Under a small drone's nose, a camera hanger must be fixed to the body, facing dead ahead. Design the piece between them; 200,000 a year.

Datum: centre of the body socket's roof; x left, y aft, z up, in mm. The socket is 12.2 in diameter at the roof and widens downward by 0.6° a side. It has a notch 4.2 wide that reaches y = -7.5, and a slot aft for the lead. The roof is 1 thick, with 1.6 holes at x = ±4.3.

The hanger comes in two halves, left and right. Together they form a spigot 9.8 in diameter with flats at x = ±3.65, its top at z = -5.0 and a collar at z = -9.5. A 1.4 x 8 screw along x at z = -7.5 closes them; its head is 2.7 wide.

The camera's plug, 5 x 2.5, goes up through the middle, and its lead leaves aft at z = -5.35. Hanger and camera weigh 4 g and see 34 g in a hard landing, so 1.3 N.

The load is only 1.3 N, so alignment and the lead's way decide the shape. It is an ABS moulding 9.5 mm long, 12.1 mm across at the top and slightly narrower below, so it slides up easily and is snug only at the roof.

A key 4 mm wide fits the socket's notch and points the hanger ahead. Two screws through the roof enter pilots 4.5 mm deep.

The bore is 10 mm across with flats 7.5 mm apart, so the spigot can't turn. At z = -4.9 it narrows to 5.6 mm, 0.1 mm above the spigot, whose collar stops against the post's lower end. The plug still passes, and a slot in the rear wall lets its lead out.

The solid material beside the plug's way holds the pilots, and that beside the flats the cross screw's hole. A 3 mm recess sinks the screw's head and leaves about 1 mm of wall for it to pull on. Two slides form these cross holes, with the same recess on both sides.

The model, in CadQuery:

```python
"""Camera post. The axes point as in the brief, but its datum, the centre of the socket's roof, lies here at (0, -25.6, 0.5)."""

import math
import cadquery as cq

PILOT_D = 1.1
CLEAR_D = 1.6
RECESS_D = 3
PLAY = 0.1
BOARD_T = 0.8
VIDEO_Z = -7.1
SH_H = 2.9
POST_Y, POST_D, POST_TOP, POST_END = -25.6, 12, 0.5, -9
SPIGOT_D, SPIGOT_FLAT, SPIGOT_TOP, PLUG_WAY, POST_PILOT = 9.9, 3.7, -4.4, 5.6, 4.5
POST_SCREW_X, CROSS_SCREW_X, CROSS_SCREW_Z, POST_KEY_W, POST_KEY_Y = 4.3, 4.7, -7, 4, -33
CAMERA_LEAD_Z = VIDEO_Z + BOARD_T + SH_H / 2
SIDES = (1, -1)
DRAFT = 0.6
SLOPE = math.tan(math.radians(DRAFT))


def peg(x, d, length):
    """Round peg that hangs from the post's top and narrows downwards."""
    cone = cq.Solid.makeCone(
        d / 2, d / 2 - length * SLOPE, length, cq.Vector(x, POST_Y, POST_TOP), cq.Vector(0, 0, -1)
    )
    return cq.Workplane(obj=cone)


def post_room(grow=0):
    """The bore of the camera post: flats take the hanger's spigot, and above it the bore narrows to the plug's way."""
    spigot = (
        cq.Workplane("XY", origin=(0, -20, POST_END))
        .rect(2 * (SPIGOT_FLAT + grow), 40)
        .extrude(SPIGOT_TOP - POST_END, taper=DRAFT)
    )
    plug = (
        cq.Workplane("XY", origin=(0, -20, SPIGOT_TOP))
        .rect(PLUG_WAY, 40)
        .extrude(POST_TOP - SPIGOT_TOP, taper=DRAFT)
    )
    bore = (
        cq.Workplane("XY", origin=(0, POST_Y, POST_END))
        .circle(SPIGOT_D / 2 + grow)
        .extrude(POST_TOP - POST_END, taper=DRAFT)
    )
    return spigot.union(plug).intersect(bore)


key = (
    cq.Workplane("XY", origin=(0, (POST_KEY_Y + POST_Y) / 2, POST_TOP))
    .rect(POST_KEY_W, POST_Y - POST_KEY_Y)
    .extrude(-1.3)
)

# The way of the camera's lead widens upwards
lead_w, lead_l = PLUG_WAY - 2 * PLAY, POST_D - 3
lead = (
    cq.Workplane("XY", origin=(0, POST_Y + 3 + lead_l / 2, CAMERA_LEAD_Z - 0.8))
    .rect(lead_w, lead_l)
    .workplane(offset=10)
    .rect(lead_w + 20 * SLOPE, lead_l + 20 * SLOPE)
    .loft()
)

post = peg(0, POST_D + PLAY, POST_TOP - POST_END).union(key).cut(post_room(PLAY / 2)).cut(lead)

for s in SIDES:
    recess = (
        cq.Workplane("YZ", origin=(s * CROSS_SCREW_X, POST_Y, CROSS_SCREW_Z))
        .circle(RECESS_D / 2)
        .extrude(s * 2)
    )
    post = post.cut(peg(s * POST_SCREW_X, PILOT_D + 0.05, POST_PILOT)).cut(recess)

cross_hole = (
    cq.Workplane("YZ", origin=(0, POST_Y, CROSS_SCREW_Z))
    .circle(CLEAR_D / 2)
    .extrude(CROSS_SCREW_X, both=True)
)

result = post.cut(cross_hole)
```
